The back of a small classroom robot's body needs closing with a panel. It stands between two side plates, 3 mm thick, whose inner faces are held 60 mm apart by separate ties. Each side plate has two slots for it, 5.25 long and 3.25 wide, centred 2.5 and 77.5 mm up from the panel's foot.

Pupils fit it by hand into one side plate and then bring the other over it, so it must find its slots easily and must not hold the side plates apart. A hand leaning on the roof can press 50 N down on its top edge. Use is indoors and dry. We need 3,000 a year.

The slots set a panel 80 mm high with a 5 mm tab at each corner. It is laser cut from 3 mm extruded acrylic, whose thickness of 2.85 to 3.15 mm always enters a 3.25 mm slot.

Between the tabs the panel is 59.4 mm wide, 0.3 mm short of each side plate, so the ties alone set the body's width. The tabs span 66 mm and end flush with the outer faces; the four, 5 x 3 mm each, take the 50 N at under 1 MPa. Their tips have 0.5 mm chamfers, which help when a pupil steers several plates into the second side at once.

Halfway up is an X of two slots, each 14 mm long and 1 mm wide. These are routed after laser cutting, with a 1 mm cutter.

The part in build123d (millimetres):

```python
"""Rear wall."""

from build123d import *

SHEET = 3  # extruded acrylic to ISO 7823-2, 2.85 to 3.15
SHOULDER_GAP = 0.15  # at each side of a cross plate, so that the standoffs alone set the width
TAB_LEAD = 0.5
TIE = 60
INSIDE = TIE / 2
OUTSIDE = INSIDE + SHEET
WALL_H = 80
WALL_GAP = 0.3
WALL_TABS = [(0, 5), (WALL_H - 5, WALL_H)]
CROSS_AT, CROSS_LONG, CROSS_ANGLES = 40, 14, (45, -45)
CROSS_WIDE = 1  # routed, the width of the smallest cutter


def tabbed(rear, front, tabs, tip=OUTSIDE, gap=SHOULDER_GAP):
    """A cross plate from rear to front, with tabs on both sides that have a lead-in."""
    with BuildSketch(mode=Mode.PRIVATE) as shape:
        with Locations((0, (rear + front) / 2)):
            Rectangle(2 * (tip - SHEET - gap), front - rear)
        for start, end in tabs:
            with Locations((0, (start + end) / 2)):
                Rectangle(2 * tip, end - start)
        chamfer([v for v in shape.vertices() if abs(v.X) > tip - TAB_LEAD], TAB_LEAD)
    return shape.sketch


with BuildPart() as wall:
    with BuildSketch():
        add(tabbed(0, WALL_H, WALL_TABS, gap=WALL_GAP))
        with Locations((0, CROSS_AT)):
            for angle in CROSS_ANGLES:
                SlotOverall(CROSS_LONG, CROSS_WIDE, rotation=angle, mode=Mode.SUBTRACT)
    extrude(amount=SHEET)

result = wall.part
```
